A sewer crawler hangs from this folding handle while a winch lowers it, with 1280 N as the load to design for. Taking the pivot axis as datum, two 6 mm pivot plates at 56 to 62 mm either side of the middle reach 53 mm forward and join the handle's rear face between 15 and 50 mm above the axis. At the top, a claw straddles a crossbar centred 200 mm up: its mouth, 10.2 mm wide, takes 10 mm of thickness and 13 mm above the bar's centre, and a hook 10 mm wide closes 4 mm under that centre and must stay in the middle. The tyres leave 239 mm between them. It gets wet and knocked about; 150 are made each year.

Legs and bar can lie in one plane, so the handle is a flat U, laser-cut from 10 mm plate and only deburred. 304 stainless welds well to the pivot plates and needs no coating that the claw would chip. But hot-rolled 10 mm plate may come several tenths too thick, and the claw's mouth has only 0.2 mm to spare: it would jam on such a bar or not go over it. So each sheet is gauged before it is cut, and only one of 9.7 to 10.1 mm is used, which leaves the mouth at least 0.1 mm.

The U is 152 mm wide with legs 20 mm broad, whose inner edges stand at 56 mm, in line with the pivot plates. The bar is 26 mm deep, but a notch 12 mm deep is cut under its middle. It makes room for the hook, and its slanting sides, 30 mm apart at the mouth and 16 at the top, lead the hook to the centre, so the load stays even on both legs.

The notch leaves 14 mm, the bar's weakest section. Under load the bar hangs straight above the pivot. As it sits 58 mm forward, the plate then leans by 16°, and the load bends the bar both ways: 1229 N in the plate's plane and 357 N across it. As a simple beam over 132 mm between leg centres it sees, in the thinnest plate of 9.7 mm, 1229 × 33 / 317 + 357 × 33 / 220 = 181 MPa, against about 210 at yield. The corners are rounded by 18 mm outside and 8 mm inside.

The model, in build123d:

```python
"""Bail. Lies flat, with y along its legs and its rear face at z = 0. The notch under its bar keeps the claw's hook in the middle."""

import math
from build123d import *

X, Y, Z = Vector(1, 0, 0), Vector(0, 1, 0), Vector(0, 0, 1)
BAIL_X, BAIL_LEG, BAIL_BAR, BAIL_H, BAIL_T, BAIL_CORNERS = 76, 20, 26, 213, 10, (18, 8)  # the plate is gauged, 9.7 to 10.1 thick, to enter the claw's mouth
BAIL_FOOT = (15, 50)
BAIL_NOTCH = (8, 12, 15)


def length(span):
    return span[-1] - span[-2]


def outline(corners):
    """A closed outline. A third number rounds that corner, or bevels it if it is negative."""
    face = Face(Wire.make_polygon([c[:2] for c in corners]))
    for u, v, size in (c for c in corners if len(c) > 2 and c[2]):
        corner = [min(face.vertices(), key=lambda p: math.hypot(p.X - u, p.Y - v))]
        face = face.fillet_2d(size, corner) if size > 0 else face.chamfer_2d(-size, -size, corner)
    return Sketch([face if face.normal_at().Z > 0 else -face])


def pad(sketch, span, along=Z, mode=Mode.ADD):
    """Extrudes a sketch over a span. It is drawn in (y, z) along X, in (x, z) along Y and in (x, y) along Z."""
    plane = Plane.YZ if along == X else Plane.XZ if along == Y else Plane.XY
    extrude(Pos(along * min(span)) * (plane * sketch), abs(length(span)), dir=along, mode=mode)


def mirrored(half):
    """The corners of an outline that is the same on both sides of u = 0."""
    return half + [(-u, *rest) for u, *rest in half[::-1]]


inner, under, (notch, deep, mouth) = BAIL_X - BAIL_LEG, BAIL_H - BAIL_BAR, BAIL_NOTCH
half = [(notch, under + deep, 4), (mouth, under), (inner, under, BAIL_CORNERS[1]), (inner, BAIL_FOOT[0]), (BAIL_X, BAIL_FOOT[0]), (BAIL_X, BAIL_H, BAIL_CORNERS[0])]
with BuildPart() as part:
    pad(outline(mirrored(half)), (0, BAIL_T))

result = part.part
```
